- Lets a torque adapter with a 1/2 in male square drive 3/8 in sockets.
- Datum: the adapter's shoulder, 18 mm across, where this part stops.
- Adapter side: male square 12.59–12.70 across flats, 16.2 over its corners, 15.5 long. Its 5 mm ball sits 8 from the shoulder, stands 1.2 proud and presses with 22 to 34 N.
- Pull-off from the adapter: 25 to 60 N.
- Socket side: male square 9.44–9.53, with 11 mm of it inside the socket. A bought ball plunger, 4.5 × 6, is bonded in 5.5 from where the socket seats.
- Torque, either way: 120 N m daily, 135 at full scale, 150 occasionally without lasting harm.
- It may add up to 50 mm beyond the shoulder.
- Oily workshop use; 30,000 a year.

The small square governs. At 9.47 mm across flats it sees 135,000 / (0.208 × 9.47³) = 764 MPa, so I need 42CrMo4 hardened to about 48 HRC, with some 820 MPa of shear yield. That is 0.93 before the plunger's hole is counted. At 150 N m it yields (849 MPa), and I estimate only 87 N m for daily use: both targets are missed. A 3/8 in square can't be made larger, so "max. 85 N m" is stamped along its body, with figures 2 mm high and 0.3 mm deep, before hardening, and the buyer must be told that it falls short of 120 N m daily and 150 occasionally, and that this limit rules out 135 at full scale too.

To spare the root, it has a 3 mm radius: the flats begin to rise 1 mm inside the socket, under its lead-in, and run out within 2 mm behind its seat. A 4 mm cone then widens to the 23 mm body.

The female square is 12.9 mm and 16.5 deep, so the adapter's square can't bottom. Its corners leave 2.6 mm of wall. The ball's recess has 30 degree ramps: greased, the part should come off within the limits, but dry it will hold harder.

The body is cold forged with its female square, and the male flats are milled to get the radius. Plating resists rust, but at 48 HRC its hydrogen can crack the steel: the part must be baked overnight at about 200 °C, within a few hours of plating and before the plunger is bonded in. Total length is 37.5 mm.

The model, in FreeCAD:

```python
"""Reducer."""

import FreeCAD as App
import Part
from FreeCAD import Vector
from math import radians, sin, tan

DRIVE_12 = dict(ball_at=8, neck=0)
DRIVE_38 = dict(af=9.47, corners=12.2, length=11, ball_at=5.5, neck=2, root_r=3, blend=3,
                sleeve=4.5, depth=6)
SOCKET_AF, SOCKET_R, SOCKET_DEPTH, MOUTH_D = 12.9, 0.6, 16.5, 17
GROOVE_D, GROOVE_W, RAMP = 15.1, 1.3, 30  # recess for the ball; its ramps and the lead-in lock only above a friction of 0.58
TIP_LAND = 0.25
TIP_R = 0.3
EDGE_BREAK = 0.5
BOND_PLAY = 0.1
SLEEVE_EDGE = 0.1
DRILL_POINT = 0.3  # a drill's point is 0.3 d long
REDUCER_D, REDUCER_L, REDUCER_CONE, REDUCER_EDGE_R = 23, 20.5, 4, 1.5
REDUCER_NECK = -REDUCER_L - REDUCER_CONE
MARK, MARK_SIZE, MARK_DEPTH = "max. 85 N m", 2.8, 0.3  # the small square's limit, stamped while the steel is soft

# DejaVu Sans, 6400 units to the size: each letter's advance and its outlines;
# two numbers are the end of a line, four are the control point and the end of a curve
GLYPH_UNITS = 6400
ASCENDER, LINE_HEIGHT = 5940.6, 7450
GLYPHS = {
    " ": (2034.4, []),
    ".": (2034.4, [
        [(684, 794), (1344, 794), (1344, 0), (684, 0), (684, 794)],
    ]),
    "5": (4071.9, [
        [(691, 4666), (3169, 4666), (3169, 4134), (1269, 4134), (1269, 2991),
         (1406, 3038, 1543, 3061), (1681, 3084, 1819, 3084), (2600, 3084, 3056, 2656),
         (3513, 2228, 3513, 1497), (3513, 744, 3044, 326), (2575, -91, 1722, -91),
         (1428, -91, 1123, -41), (819, 9, 494, 109), (494, 744),
         (775, 591, 1075, 516), (1375, 441, 1709, 441), (2250, 441, 2565, 725),
         (2881, 1009, 2881, 1497), (2881, 1984, 2565, 2268), (2250, 2553, 1709, 2553),
         (1456, 2553, 1204, 2497), (953, 2441, 691, 2322), (691, 4666)],
    ]),
    "8": (4071.9, [
        [(1403, 2484), (997, 2584, 770, 2862), (544, 3141, 544, 3541),
         (544, 4100, 942, 4425), (1341, 4750, 2034, 4750), (2731, 4750, 3128, 4425),
         (3525, 4100, 3525, 3541), (3525, 3141, 3298, 2862), (3072, 2584, 2669, 2484),
         (3125, 2378, 3379, 2068), (3634, 1759, 3634, 1313), (3634, 634, 3220, 271),
         (2806, -91, 2034, -91), (1263, -91, 848, 271), (434, 634, 434, 1313),
         (434, 1759, 690, 2068), (947, 2378, 1403, 2484)],
        [(2034, 2216), (1584, 2216, 1326, 1975), (1069, 1734, 1069, 1313),
         (1069, 891, 1326, 650), (1584, 409, 2034, 409), (2484, 409, 2743, 651),
         (3003, 894, 3003, 1313), (3003, 1734, 2745, 1975), (2488, 2216, 2034, 2216)],
        [(1172, 3481), (1172, 3119, 1398, 2916), (1625, 2713, 2034, 2713),
         (2441, 2713, 2670, 2916), (2900, 3119, 2900, 3481), (2900, 3844, 2670, 4047),
         (2441, 4250, 2034, 4250), (1625, 4250, 1398, 4047), (1172, 3844, 1172, 3481)],
    ]),
    "N": (4787.5, [
        [(628, 4666), (1478, 4666), (3547, 763), (3547, 4666), (4159, 4666), (4159, 0),
         (3309, 0), (1241, 3903), (1241, 0), (628, 0), (628, 4666)],
    ]),
    "a": (3921.9, [
        [(3341, 1997), (3341, 0), (2766, 0), (2766, 531),
         (2569, 213, 2275, 61), (1981, -91, 1556, -91), (1019, -91, 701, 211),
         (384, 513, 384, 1019), (384, 1609, 779, 1909), (1175, 2209, 1959, 2209),
         (2766, 2209), (2766, 2266), (2766, 2663, 2505, 2880), (2244, 3097, 1772, 3097),
         (1472, 3097, 1187, 3025), (903, 2953, 641, 2809), (641, 3341),
         (956, 3463, 1253, 3523), (1550, 3584, 1831, 3584), (2591, 3584, 2966, 3190),
         (3341, 2797, 3341, 1997)],
        [(2194, 1759), (1497, 1759, 1228, 1600), (959, 1441, 959, 1056),
         (959, 750, 1161, 570), (1363, 391, 1709, 391), (2188, 391, 2477, 730),
         (2766, 1069, 2766, 1631), (2766, 1759), (2194, 1759)],
    ]),
    "m": (6234.4, [
        [(3328, 2828), (3544, 3216, 3844, 3400), (4144, 3584, 4550, 3584),
         (5097, 3584, 5394, 3201), (5691, 2819, 5691, 2113), (5691, 0), (5113, 0), (5113, 2094),
         (5113, 2597, 4934, 2840), (4756, 3084, 4391, 3084), (3944, 3084, 3684, 2787),
         (3425, 2491, 3425, 1978), (3425, 0), (2847, 0), (2847, 2094),
         (2847, 2600, 2669, 2842), (2491, 3084, 2119, 3084), (1678, 3084, 1418, 2786),
         (1159, 2488, 1159, 1978), (1159, 0), (581, 0), (581, 3500), (1159, 3500), (1159, 2956),
         (1356, 3278, 1631, 3431), (1906, 3584, 2284, 3584), (2666, 3584, 2933, 3390),
         (3200, 3197, 3328, 2828)],
    ]),
    "x": (3787.5, [
        [(3513, 3500), (2247, 1797), (3578, 0), (2900, 0), (1881, 1375), (863, 0), (184, 0),
         (1544, 1831), (300, 3500), (978, 3500), (1906, 2253), (2834, 3500), (3513, 3500)],
    ]),
}

X_AXIS = Vector(1, 0, 0)


def ball_x(drive, root):
    return root - drive["neck"] - drive["ball_at"]


def tip_x(drive, root):
    return root - drive["neck"] - drive["length"]


def turned(points):
    """A ring about the x axis with the given (x, radius) section; its seam lies towards a corner of the square."""
    section = Part.makePolygon([Vector(x, y, 0) for x, y in points + points[:1]])
    ring = Part.Face(section).revolve(Vector(0, 0, 0), X_AXIS, 360)
    return ring.rotated(Vector(0, 0, 0), X_AXIS, 45)


def nose(drive, root, body_d, edge_x, edge_r, end_x):
    """The forged blank of a male end: chamfered tip, round nose, blend, shoulder, and the body as far as end_x."""
    tip, land, over = tip_x(drive, root), drive["af"] / 2 - TIP_LAND, drive["corners"] / 2
    corners = [(tip, land), (tip + over - land, over), (root, over), (edge_x, body_d / 2)]
    points = [Vector(x, y, 0) for x, y in [(tip, 0), *corners, (end_x - EDGE_BREAK, body_d / 2)]]
    edges = []
    start = points[0]
    for before, corner, after, r in zip(points, points[1:], points[2:],
                                        (TIP_R, TIP_R, drive["blend"], edge_r)):
        u = (before - corner).normalize()
        v = (after - corner).normalize()
        half = u.getAngle(v) / 2
        arc_start = corner + u * (r / tan(half))
        arc_end = corner + v * (r / tan(half))
        middle = corner + (u + v).normalize() * (r / sin(half) - r)
        edges.append(Part.LineSegment(start, arc_start).toShape())
        edges.append(Part.Arc(arc_start, middle, arc_end).toShape())
        start = arc_end
    rest = Part.makePolygon([start, points[-1], Vector(end_x, body_d / 2 - EDGE_BREAK, 0),
                             Vector(end_x, 0, 0), points[0]])
    outline = Part.Wire(edges + rest.Edges)
    return Part.Face(outline).revolve(Vector(0, 0, 0), X_AXIS, 360)


def flats(drive, root):
    """What is taken off the nose for its four flats; milled, as the header's dies give no root radius"""
    length, af = root - tip_x(drive, root) + 1, drive["af"]
    flat = Part.makeBox(length, af, 2 * af, Vector(root - length, af / 2, -af))
    inner = Vector(root, af / 2, 0)
    flat = flat.makeFillet(drive["root_r"],
                           [e for e in flat.Edges if e.CenterOfMass.distanceToPoint(inner) < 1e-6])
    return [flat.rotated(Vector(0, 0, 0), X_AXIS, turn) for turn in (0, 90, 180, 270)]


def ball_bore(drive):
    """Diameter and depth of the plunger's hole: it stands on the drill's cone, flush with the flat."""
    return drive["sleeve"] + BOND_PLAY, drive["depth"] - SLEEVE_EDGE


def ball_hole(drive, root):
    d, depth = ball_bore(drive)
    x, z = ball_x(drive, root), -drive["af"] / 2
    bore = Part.makeCylinder(d / 2, depth, Vector(x, 0, z))
    return bore.fuse(Part.makeCone(d / 2, 0, DRILL_POINT * d, Vector(x, 0, z + depth)))


def female_square(mouth):
    """The hollow of a 1/2 in female square that opens to +x, with its lead-in and the ball's recess."""
    groove, flat, slope = ball_x(DRIVE_12, mouth), SOCKET_AF / 2 - 0.2, tan(radians(RAMP))
    lead, ramp = MOUTH_D / 2 - flat, GROOVE_D / 2 - flat
    square = Part.makeBox(SOCKET_DEPTH, SOCKET_AF, SOCKET_AF,
                          Vector(mouth - SOCKET_DEPTH, -SOCKET_AF / 2, -SOCKET_AF / 2))
    square = square.makeFillet(SOCKET_R, [e for e in square.Edges if e.BoundBox.XLength > SOCKET_DEPTH / 2
                                          and e.BoundBox.YLength < 0.01 and e.BoundBox.ZLength < 0.01])
    lead_in = turned([(mouth, flat), (mouth, MOUTH_D / 2), (mouth - lead / slope, flat)])
    top = GROOVE_W / 2
    bottom = top + ramp / slope
    recess = turned([(groove - bottom, flat), (groove + bottom, flat),
                     (groove + top, flat + ramp), (groove - top, flat + ramp)])
    return square.fuse(lead_in).fuse(recess)


def lettering(text, size, height):
    """Raised letters on the xy plane, written along x, with the middle of their line at the origin."""
    scale = size / GLYPH_UNITS
    wires = []
    pen = -sum(GLYPHS[letter][0] for letter in text) / 2
    baseline = LINE_HEIGHT / 2 - ASCENDER
    for letter in text:
        advance, outlines = GLYPHS[letter]
        for outline in outlines:
            edges = []
            start = None
            for step in outline:
                poles = [Vector((pen + x) * scale, (baseline + y) * scale, 0)
                         for x, y in zip(step[::2], step[1::2])]
                if len(poles) == 2:
                    curve = Part.BezierCurve()
                    curve.setPoles([start] + poles)
                    edges.append(curve.toShape())
                elif start is not None:
                    edges.append(Part.LineSegment(start, poles[0]).toShape())
                start = poles[-1]
            wires.append(Part.Wire(edges))
        pen += advance
    return Part.makeFace(wires, "Part::FaceMakerBullseye").extrude(Vector(0, 0, height))


reducer = nose(DRIVE_38, REDUCER_NECK, REDUCER_D, -REDUCER_L, REDUCER_EDGE_R, 0)
for flat in flats(DRIVE_38, REDUCER_NECK):
    reducer = reducer.cut(flat)

# the marking runs along the top, over a flat of the female square, where the wall is thickest
marking = lettering(MARK, MARK_SIZE, 2 * MARK_DEPTH)
marking = marking.translated(Vector(-REDUCER_L / 2, 0, REDUCER_D / 2 - MARK_DEPTH))

result = reducer.cut(female_square(0)).cut(ball_hole(DRIVE_38, REDUCER_NECK)).removeSplitter().cut(marking)
Part.show(result)
```
